The front body of a network jack takes an RJ45 plug (IEC 60603-7, port 11.9 x 6.8 mm, floor 5.2 mm below centre), which pulls with 50 N when latched and pushes with 30 N, and it snaps by hand into a 1.6 mm panel whose front lies 8.4 mm behind the plug face, with an opening 14.9 mm wide, from 9.2 mm below centre to 10 mm above. Measured back from the plug face, it keeps apart eight spring tips (1.35 mm, 0.45 mm wide, 1.02 mm pitch), meets a contact carrier (13.5 mm) whose two ribs enter 3.7 mm, 5.95 mm out and 5.7 mm up, and shuts that carrier's sockets round four 2.4 mm hinge pegs (14.25 mm, 6.55 mm out). It holds the rear block by two barbs, 4.6 mm wide, with catches at 23.8 mm and crests 9.25 mm from centre; 500,000 a year, V-0.

The panel snap and the barbs both need a plastic that bends, so the housing is moulded in PC V0, with two slides for the catches.

- **Panel:** a fixed hook 1.8 mm high takes the lower edge. The tongue above is 9 mm wide and 1.2 mm thick, with a 1.1 mm ridge. Its root sits on a shelf 10.6 mm behind the catch, which keeps strain to 1.5 x 1.2 x 1.1 / 10.6² = 1.8%. A rib below limits its travel.
- **Plug:** two shoulders, 2.4 mm deep, hold the latch. At 50 N their shear is 50 / (2 x 1.2 x 2.4) = 9 MPa. The port is 11.9 mm wide at the stop and opens toward the face for draft.
- **Springs:** comb slots of 0.65 mm leave 0.37 mm of wall between tips.
- **Rear:** two straps with 4.8 mm eyes snap over the barbs with about 0.2 mm of play, so both click in. Hollows in the flange close the peg sockets.

The model, in CadQuery:

```python
"""Housing."""

import cadquery as cq
from math import cos, radians, tan

DRAFT, SHUT = 0.5, 3  # degrees: usual draft, and the lean of faces along which a mould's halves shut on each other
SLOPE, LEAN = tan(radians(DRAFT)), tan(radians(SHUT))
WALL = 1.1
PLAY = 0.1
EDGE = 0.4
LAP = 0.2
CORE_Y, CORE_Z = 8.5, 10  # half width and half height of the white body
NOSE_W, NOSE_H, NOSE_Z = 14.5, 16, -1.2
FLANGE_X, FLANGE_Y, POST_Y = (-13.5, -12.2), 8.3, 5
PANEL_X = (-10.1, -8.4)  # the panel lies between the lugs and the catches
WAIST_Z = (-3.5, 3.8)  # between the side lugs
LUG_TOP, LUG_SLOT_X, LUG_SLOT_Z, KEY_H, KEY_L = 6.6, (-12, -11.2), -5.6, 1.6, 0.4
TONGUE_Y, TONGUE_T, TONGUE_TIP, TIP_Z, RIDGE_H, RIDGE_FLAT = 4.5, 1.2, -5.8, 9.2, 1.1, 0.3
ROOT_X, SHELF_Z = (-20.2, -19), 7.8  # the tongue's root and the top of the stiff shelf that carries it
BUMPER_X, BUMPER_Y = -10.5, 0.5  # rib under the tongue, which stops it before the hook can lift out
NOSE_GROW = (PANEL_X[0] / 2 - ROOT_X[0]) * SLOPE  # the nose has its size halfway to the panel
HOOK_Y, HOOK_H, HOOK_L = 3.3, 1.8, (1, 2.4)  # fixed hook under the nose, with its lengths at tip and root
STRAP_END = -25.5
STRAP_EYE_X = -24
STRAP_EYE_Y = 2.4
PORT_W, PORT_Z, PORT_DEPTH, MOUTH = 11.9, (-5.2, 1.6), 8.5, 0.15  # the port has its size at the plug's stop
LATCH_W, LATCH_Z, LEVER_W, LEVER_Z, CATCH_DEPTH = 6.3, -6.9, 4.06, -8.2, 2.4
PIN_Y = [(n - 3.5) * 1.02 for n in range(8)]
STOP_X, ROOF_Z, BAY_Y, BAY_Z, RAIL_Z = -9.6, 5.7, 4.5, -0.5, 2.7  # back of the plug's stop, room for the springs
COMB_X, COMB_SLOT, LEDGE_X = (-2.15, -1.05), 0.65, -2.5  # comb that holds the springs' tips through their whole stroke
PLUG_NOSE_Z, PORT_CORE_Y, PORT_CORE_Z = -2, (4.6, 6), (-8.1, -6.3)  # window for the plug's nose, coring
SPRING_T = 0.3
CROWN = (-6.7, 0)
RAMP = 28
WING_Y = 8.55
EAR_R = 2
PIVOT_X, PIVOT_Y, PEG_D, PEG_L = -14.25, WING_Y - EAR_R, 2.4, 1.3  # pivot pegs


def at_x(x):
    """Workplane with the axes y and z; it looks toward the plug."""
    return cq.Workplane("YZ", origin=(x, 0, 0))


def both(half):
    return -half, half


def span(plane, u, v, flip=""):
    """A rectangle between its edges, with its mirror images across "u", "v" or "uv"."""
    centres = [
        (a * sum(u) / 2, b * sum(v) / 2)
        for a in (1, -1)[: 1 + ("u" in flip)]
        for b in (1, -1)[: 1 + ("v" in flip)]
    ]
    return plane.pushPoints(centres).rect(abs(u[1] - u[0]), abs(v[1] - v[0]))


def rounded(u, v, r):
    """Sketch of a rectangle between its edges, with round corners."""
    return (
        cq.Sketch()
        .push([(sum(u) / 2, sum(v) / 2)])
        .rect(abs(u[1] - u[0]), abs(v[1] - v[0]))
        .reset()
        .vertices()
        .fillet(r)
    )


def ramp_z(x):
    """Height of the middle of the springs' ramp at x."""
    return CROWN[1] + (x - CROWN[0]) * tan(radians(RAMP))


def peg_sockets():
    """Hollows for the pivot pegs in the housing's flange."""
    upper, lower = (
        cq.Workplane("XY", origin=(0, 0, side * CORE_Z))
        .pushPoints([(PIVOT_X, y) for y in both(PIVOT_Y)])
        .circle(PEG_D / 2 + PLAY)
        .extrude(-side * PEG_L)
        for side in (1, -1)
    )
    return upper.union(lower)


def housing_rooms():
    """What the rear core leaves open in the housing."""
    back = FLANGE_X[0]
    # behind the plug's stop
    rooms = span(at_x(back), both(PORT_W / 2 + PLAY), (LEVER_Z, ROOF_Z)).extrude(STOP_X - back, taper=DRAFT)
    # bay for the springs
    rooms = rooms.union(
        span(at_x(back), both(PORT_W / 2 + PLAY), (RAIL_Z, ROOF_Z)).extrude(COMB_X[0] - back, taper=DRAFT)
    )
    # it opens into the port between two rails that guide the plug
    rooms = rooms.union(
        span(at_x(STOP_X), both(BAY_Y), (BAY_Z, RAIL_Z + WALL)).extrude(COMB_X[0] - STOP_X, taper=SHUT)
    )
    # slots of the comb
    slot_z = (PORT_Z[1] - LAP, ROOF_Z - LAP)
    rooms = rooms.union(
        at_x(COMB_X[0])
        .pushPoints([(y, sum(slot_z) / 2) for y in PIN_Y])
        .rect(COMB_SLOT, slot_z[1] - slot_z[0])
        .extrude(COMB_X[1] - COMB_X[0], taper=2 * DRAFT)
    )
    # their sloping floor, on which the tips bear
    floor = [(x, ramp_z(x) - SPRING_T / 2 / cos(radians(RAMP))) for x in (LEDGE_X, 0)]
    rooms = rooms.cut(
        cq.Workplane("XZ")
        .polyline([*floor, (0, BAY_Z), (LEDGE_X, BAY_Z)])
        .close()
        .extrude(BAY_Y, both=True)
    )
    # channel for the plug's latch; it widens behind the catch, where two cores shut
    sections = []
    for x in (STOP_X, -CATCH_DEPTH):
        grow = (-CATCH_DEPTH - x) * LEAN
        section = span(
            at_x(x),
            both((LATCH_W + PLAY) / 2 + grow),
            (LEVER_Z + (x - back) * SLOPE, PORT_Z[0] + grow),
        )
        sections.append(section.val())
    rooms = rooms.union(cq.Workplane(obj=cq.Solid.makeLoft(sections, True)))
    # coring beside it
    rooms = rooms.union(
        span(at_x(back), PORT_CORE_Y, PORT_CORE_Z, flip="u").extrude(-CATCH_DEPTH - back, taper=DRAFT)
    )
    # window for the plug's nose
    rooms = rooms.union(
        span(at_x(STOP_X), both(LATCH_W / 2), (LATCH_Z, PLUG_NOSE_Z)).extrude(-PORT_DEPTH - STOP_X)
    )
    return rooms.union(peg_sockets())


back = FLANGE_X[0]
nose_bottom, under, catch, ridge = NOSE_Z - NOSE_H / 2, CORE_Z - TONGUE_T, PANEL_X[1], CORE_Z + RIDGE_H

# panel stop lugs
lug_y = (PORT_W / 2 + EDGE, CORE_Y)
upper_lug, lower_lug = (
    at_x(back)
    .placeSketch(rounded(lug_y, z, EDGE))
    .extrude(PANEL_X[0] - back, taper=DRAFT)
    .faces(">X")
    .edges()
    .fillet(EDGE / 2)
    for z in ((WAIST_Z[1], LUG_TOP), (nose_bottom + EDGE - PLAY, WAIST_Z[0]))
)
lugs = upper_lug.union(lower_lug).mirror("XZ", union=True)

# nose
nose_z = (nose_bottom - NOSE_GROW, nose_bottom + NOSE_H + NOSE_GROW)
housing = (
    at_x(ROOT_X[0])
    .placeSketch(rounded(both(NOSE_W / 2 + NOSE_GROW), nose_z, EDGE + NOSE_GROW))
    .extrude(-ROOT_X[0], taper=DRAFT)
    .faces(">X")
    .edges()
    .fillet(EDGE / 2)
    .union(lugs)
)

# the roof is thickened to a shelf, which ties into the flange's posts
housing = housing.union(
    span(at_x(ROOT_X[0]), both(POST_Y + EDGE), (ROOF_Z, SHELF_Z)).extrude(FLANGE_X[1] - ROOT_X[0], taper=DRAFT)
)
# bumper
housing = housing.union(
    span(at_x(FLANGE_X[1]), both(BUMPER_Y), (ROOF_Z + WALL / 2, SHELF_Z - PLAY)).extrude(
        BUMPER_X - FLANGE_X[1], taper=DRAFT
    )
)
# behind the flange only the shelf runs on, to carry the tongue
shelf = span(at_x(back), both(TONGUE_Y + (back - ROOT_X[0]) * SLOPE), (ROOF_Z, CORE_Z)).extrude(
    ROOT_X[0] - back, taper=DRAFT
)
housing = housing.cut(
    span(at_x(ROOT_X[0]), both(CORE_Y), both(CORE_Z)).extrude(back - ROOT_X[0]).cut(shelf)
)
# flange
housing = housing.union(
    span(at_x(back), (POST_Y, FLANGE_Y), (WAIST_Z[1] + EDGE, CORE_Z), flip="u").extrude(FLANGE_X[1] - back)
).union(
    span(at_x(back), both(FLANGE_Y), (-CORE_Z, WAIST_Z[0] - EDGE)).extrude(FLANGE_X[1] - back)
)
# keys into the contact holder
housing = housing.union(
    span(at_x(back), (NOSE_W / 2, FLANGE_Y), (WAIST_Z[1], WAIST_Z[1] + KEY_H), flip="u").extrude(-KEY_L)
)
# slots in the lower lugs
housing = housing.cut(
    span(
        cq.Workplane("XY", origin=(0, 0, -CORE_Z)), LUG_SLOT_X, (NOSE_W / 2 + 2 * PLAY, WING_Y), flip="v"
    ).extrude(LUG_SLOT_Z + CORE_Z)
)

# root wall
housing = housing.union(
    span(at_x(ROOT_X[0]), both(TONGUE_Y), (ROOF_Z + WALL / 2, CORE_Z)).extrude(ROOT_X[1] - ROOT_X[0])
)
# latch tongue
tongue = span(at_x(ROOT_X[1]), both(TONGUE_Y), (under, ridge + LAP)).extrude(TONGUE_TIP - ROOT_X[1], taper=DRAFT)
# its back and its ramped ridge
tongue = tongue.cut(
    cq.Workplane("XZ")
    .polyline(
        [
            (ROOT_X[1], CORE_Z),
            (catch, CORE_Z),
            (catch, ridge),
            (catch + RIDGE_FLAT, ridge),
            (TONGUE_TIP, TIP_Z),
            (TONGUE_TIP, ridge + LAP),
            (ROOT_X[1], ridge + LAP),
        ]
    )
    .close()
    .extrude(CORE_Y, both=True)
)
housing = housing.union(tongue)
# fixed hook
seat, tip = nose_bottom + LAP, nose_bottom - HOOK_H
housing = housing.union(
    cq.Workplane("XZ")
    .polyline([(catch, seat), (catch, tip), (catch + HOOK_L[0], tip), (catch + HOOK_L[1], seat)])
    .close()
    .extrude(HOOK_Y, both=True)
)

# straps that snap over the IDC block
for start, z in ((ROOT_X[0], (under, CORE_Z)), (back, (-CORE_Z, PLAY / 2 - under))):
    housing = housing.union(span(at_x(start), both(TONGUE_Y), z).extrude(STRAP_END - start, taper=DRAFT))
housing = housing.cut(
    span(cq.Workplane("XY"), (STRAP_EYE_X, ROOT_X[0]), both(STRAP_EYE_Y)).extrude(ridge, both=True)
)

# plug opening
grow = PORT_DEPTH * SLOPE
housing = housing.cut(
    span(at_x(0), both(PORT_W / 2 + grow), (PORT_Z[0] - grow, PORT_Z[1] + grow)).extrude(-PORT_DEPTH, taper=DRAFT)
)
# stepped latch notch
housing = housing.cut(
    span(at_x(0), both(LATCH_W / 2), (LATCH_Z, PORT_Z[0])).extrude(-CATCH_DEPTH)
).cut(
    span(at_x(0), both(LEVER_W / 2), (LEVER_Z + PLAY, LATCH_Z)).extrude(-CATCH_DEPTH)
)
mouth = housing.faces(">X").val().innerWires()[0]
housing = housing.newObject(mouth.Edges()).chamfer(MOUTH)
housing = housing.cut(housing_rooms())

result = housing
```
